A hospital trolley is parked by a foot pedal that locks all four castors at once, and this part carries the pedal's turn across the trolley to two of them. Measured from the trolley's middle, the castors' locking cams sit at 278 mm on both sides. Each is 26 mm long with a bore for a 12 mm hexagon, behind 15 mm round holes in the frame. A lever with the same hexagon, which works the other two castors through a tie bar, sits at 100 mm on the pedal side, and a stop there ends the 70 degree turn. The pedal's socket runs from 322 to 346 mm and ends in a 3 mm web with a 5.5 mm hole; the pedal must stay on. A cap covers the last 10 mm of the far end. A carer may stand on the pedal with 800 N, 72 mm from the axis. Floors are washed daily. 400 are needed a year.

The castors' cams settle the section: hexagon bar, 12 mm across flats. It drives cams, lever and pedal without keys or welds, and its 13.9 mm corners pass the 15 mm holes. It is sawn to 670 mm, from the pedal's web at 346 to 324 on the far side, which leaves 33 mm beyond the last cam for the frame and the cap.

A carer's full weight gives 800 × 72 = 58 N·m. The hexagon's torsional modulus is about 325 mm³, so the shear stress is 177 MPa, besides bending. Mild steel yields in shear at about 136 MPa and would stay twisted, so the bar is 42CrMo4. Between pedal and lever it winds up by about 4 degrees, which the foot hardly notices.

One end has an M5 thread, 14 mm deep, for a screw through the pedal's web. Zinc plating protects the bar from wet floors and adds little to the fit in the cams.

CAD program (FreeCAD, mm):

```python
"""Brake rod. Z = 0 is the pedal's end, 346 mm from the trolley's middle; Z runs along the rod toward the far side."""

import math
import FreeCAD as App
import Part
from FreeCAD import Vector

Z = Vector(0, 0, 1)
PITCH = {3: 0.5, 4: 0.7, 5: 0.8, 6: 1, 8: 1.25, 10: 1.5, 12: 1.75}  # ISO metric coarse


def polar(radius, angle):
    return Vector(radius * math.cos(math.radians(angle)), radius * math.sin(math.radians(angle)), 0)


BRAKE_HEX = 12
BRAKE_ROD_Y = (-324, 346)


def hexagon(across_flats):
    points = [polar(across_flats / math.sqrt(3), 60 * k) for k in range(6)]
    return Part.Face(Part.makePolygon(points + points[:1]))


def hole(shape, d, depth, spots, into=Z, tap=False, blind=False):
    """Machined holes. A blind thread is drilled two pitches deeper."""
    for spot in spots:
        start = Vector(*spot)
        tool = Part.makeCylinder(d / 2, depth, start, into)
        if tap and blind:
            drill = Part.makeCylinder((d - PITCH[d]) / 2, depth + 2 * PITCH[d], start, into)
            tool = tool.fuse(drill).removeSplitter()
        shape = shape.cut(tool)
    return shape


length = BRAKE_ROD_Y[1] - BRAKE_ROD_Y[0]
p = hexagon(BRAKE_HEX).extrude(Z * length)
p = hole(p, 5, 14, [(0, 0, 0)], Z, tap=True, blind=True)

result = p.removeSplitter()
Part.show(result)
```
